This part fixes a chemical valve to a wet-bench panel and anchors the four M4 bolts that hold the valve together. Measured from the panel face and the valve's axis, two M5 screws with 10 mm washers sit 70 mm apart; the valve body, 60 mm round with four 13 mm bosses on a 45 mm square, stands 11 mm up, has a 42 mm centring recess at least 5 mm deep in its foot, and presses down with 600 N through a central ring of 17 to 23 mm diameter; the bolts end 5.7 mm above the panel and pull up with 500 N each. Acid fumes at up to 60 °C surround it and must not reach the bolt ends, the length along the screw line is limited to 95 mm, and 5,000 are needed a year.

The part carries a push in the middle and a pull at four corners, in acid fumes. PVDF stands the fumes and is stiff enough, and 5,000 a year pays for an injection mould.

The underside is cored, leaving a 3 mm top on 2 mm ribs that run in to a hub at the centre and pass below the loaded ring. Two ears, 22 mm wide and 85 mm over both, take the screws. A solid column round each 5.5 mm hole carries the washer's load to the panel.

Threads cut in plastic would creep, so each corner has a 6 mm hole for a flanged steel insert, seated 3.5 mm up from below. The bolt's pull then draws the 9 mm flange against the plastic, at 500 N / 35 mm² = 14 MPa. Below it, a 10 mm bore 2.5 mm deep takes a soft plug that keeps fumes out.

A raised ring, 41.7 mm across and 2 mm high, centres the body with 0.3 mm of play.

The model, in CadQuery:

```python
"""Base."""

from math import radians, tan
import cadquery as cq

DRAFT = 0.7
WALL = 3
RIB = 2
EDGE = 0.8
PLAY = 0.3
BODY_D, BOSS_D, BOLT_PITCH = 60, 13, 45
BASE_H = 11
EAR_W, EAR_SPAN, EAR_ROUND = 22, 85, 3.5
MOUNT_D, MOUNT_PITCH = 5.5, 70  # ISO 273 clearance for ISO 4762 M5 screws on ISO 7089 washers
SPIGOT_D, SPIGOT_H = 42, 2  # centres the body on the base
INSERT_D = 6
INSERT_FLANGE_D = 9
INSERT_SEAT = 3.5
PLUG_D = 10
PLUG_H = 2.5
BOLTS = [(x * BOLT_PITCH / 2, y * BOLT_PITCH / 2) for x in (-1, 1) for y in (-1, 1)]
SLOPE = tan(radians(DRAFT))


def within(x, y):
    """Selects what lies within x and y of the centre."""
    return cq.selectors.BoxSelector((-x, -y, -1), (x, y, 1))


def plan(inset):
    """The round housing with its four bolt bosses and two ears, drawn in by inset."""
    return (
        cq.Sketch()
        .circle(BODY_D / 2 - inset)
        .push(BOLTS)
        .circle(BOSS_D / 2 - inset)
        .reset()
        .clean()
        .vertices(within(BODY_D / 2 - WALL, BODY_D / 2 - WALL))
        .fillet(EDGE + inset)
        .reset()
        .rect(EAR_W - 2 * inset, EAR_SPAN - 2 * inset)
        .clean()
        .vertices(">Y or <Y")
        .fillet(EAR_ROUND - inset)
        .reset()
        .vertices(within(EAR_W / 2 + 1, BODY_D / 2))
        .fillet(RIB + inset)
        .reset()
    )


def ear_pocket(inset):
    """The pocket along both ears, drawn in by inset."""
    return (
        cq.Sketch()
        .rect(EAR_W - 2 * WALL - 2 * inset, EAR_SPAN - 2 * WALL - 2 * inset)
        .vertices()
        .fillet(EDGE - inset)
        .reset()
    )


def tapered(section, height):
    """A solid from the XY plane up, with draft on its sides."""
    top = section(SLOPE * height).moved(cq.Location(cq.Vector(0, 0, height)))
    return cq.Workplane("XY").placeSketch(section(0), top).loft(ruled=True)


def cones(points, root_r, tip_r, height):
    """Upright cones that stand on the XY plane at points."""
    cone = cq.Solid.makeCone(root_r, tip_r, height)
    return cq.Workplane("XY").pushPoints(points).eachpoint(lambda loc: cone.moved(loc))


CENTRE = [(0, 0)]
MOUNTS = [(0, -MOUNT_PITCH / 2), (0, MOUNT_PITCH / 2)]

# cored from below between ribs
depth = BASE_H - WALL
lean = SLOPE * depth
core_r = BODY_D / 2 - WALL
ring_r = SPIGOT_D / 2 + RIB
post_r = BOSS_D / 2 - PLAY
hub_r = MOUNT_D / 2 + RIB + PLAY
pockets = (
    tapered(ear_pocket, depth)
    .union(cones(CENTRE, core_r, core_r - lean, depth))
    .cut(cones(CENTRE, ring_r, ring_r + lean, depth))
    .union(cones(CENTRE, SPIGOT_D / 2, SPIGOT_D / 2 - lean, depth))
    .cut(cones(BOLTS, post_r, post_r + lean, depth))
    .cut(cones(CENTRE + MOUNTS, hub_r, hub_r + lean, depth))
)
rib = (
    cq.Workplane("YZ")
    .polyline([(-RIB / 2, 0), (RIB / 2, 0), (RIB / 2 + lean, depth), (-RIB / 2 - lean, depth)])
    .close()
    .extrude(MOUNT_PITCH / 2, both=True)
)
for angle in (0, 45, 90, 135):
    pockets = pockets.cut(rib.rotate((0, 0, 0), (0, 0, 1), angle))
pockets = pockets.union(cones(CENTRE, MOUNT_D / 2, MOUNT_D / 2 - lean, depth))

spigot_lean = SLOPE * SPIGOT_H
spigot = (
    cq.Workplane("XZ")
    .polyline(
        [
            (SPIGOT_D / 2 - RIB, BASE_H),
            ((SPIGOT_D - PLAY) / 2, BASE_H),
            ((SPIGOT_D - PLAY) / 2 - spigot_lean, BASE_H + SPIGOT_H),
            (SPIGOT_D / 2 - RIB + spigot_lean, BASE_H + SPIGOT_H),
        ]
    )
    .close()
    .revolve(360, (0, 0, 0), (0, 1, 0))
)

base = (
    tapered(plan, BASE_H)
    .faces("|Z")
    .edges()
    .fillet(EDGE)
    .cut(pockets)
    .union(spigot)
    .cut(cones(MOUNTS, MOUNT_D / 2 + SLOPE * BASE_H, MOUNT_D / 2, BASE_H))
)
for d, h in ((PLUG_D, PLUG_H), (INSERT_FLANGE_D + PLAY, INSERT_SEAT), (INSERT_D, BASE_H + SPIGOT_H)):
    base = base.cut(cq.Workplane("XY").pushPoints(BOLTS).circle(d / 2).extrude(h))

result = base
```
